This plate lets us build and wire a robot arm on the bench, and then set it on its carriage as one unit.

Sizes are from the arm's vertical axis. On top stands the arm's round foot, 190 mm across and 12 thick, with four 9 mm holes on a 170 mm circle at 45°. It also has a 10 mm locating hole and a slot at (±85, 0), each 7 deep. Below lies a 10 mm insulating sheet with matching 10 mm seats and a 120 mm opening, through which the arm's plugs are reached.

The plate is held down at (±85, ±85) by M8 screws in insulating bushes with 12 mm shanks and 20 mm heads. A bracket blocks the space behind x = -115. The arm can tilt with 460 N m. Build 150 a year.

A 200 mm square of 12 mm S235, cut by laser, holds everything. The holes that need accuracy are then drilled, tapped or reamed, and the plate is zinc plated.

The foot's four M8 screws go into threads in the plate, so no nuts are needed underneath. The hold-down screws sit in the corners, 120 mm from the axis. Their 20 mm bush heads then clear the foot's edge by 15 mm. Their holes are 12.5 mm, so that the bushes pass freely.

Two reamed 10 mm holes take pins that stand out 6 mm on both faces and locate foot and insulating sheet together. The middle is open to 120 mm for the plugs.

When the arm tilts over a corner, one screw takes 460 / 0.24 = 1.9 kN. At 35 mm from the foot's screw that is 67 N m, and on a section of 105 x 12 mm it gives about 27 MPa.

CAD program (CadQuery, mm):

```python
"""Base plate."""

import cadquery as cq

BASE_DOWEL = (10, 24)
BASE_DOWELS = [(x, 0) for x in (-85, 85)]
FOOTPLATE = 200
FOOTPLATE_T = 12
FOOTPLATE_SCREWS = [(x, y) for x in (-85, 85) for y in (-85, 85)]
BUSH_D = 12
CABLE_WELL = 120
BASE_PCD = 170

result = (
    cq.Workplane("XY")
    .rect(FOOTPLATE, FOOTPLATE)
    .extrude(FOOTPLATE_T)
    .edges("|Z")
    .fillet(6)
    .faces(">Z")
    .workplane(origin=(0, 0, FOOTPLATE_T))
    .tag("top")
    .pushPoints(FOOTPLATE_SCREWS)
    .hole(BUSH_D + 0.5)
    .workplaneFromTagged("top")
    .polarArray(BASE_PCD / 2, 45, 360, 4)
    .hole(8)
    .workplaneFromTagged("top")
    .hole(CABLE_WELL)
    .workplaneFromTagged("top")
    .pushPoints(BASE_DOWELS)
    .hole(BASE_DOWEL[0])
)
```
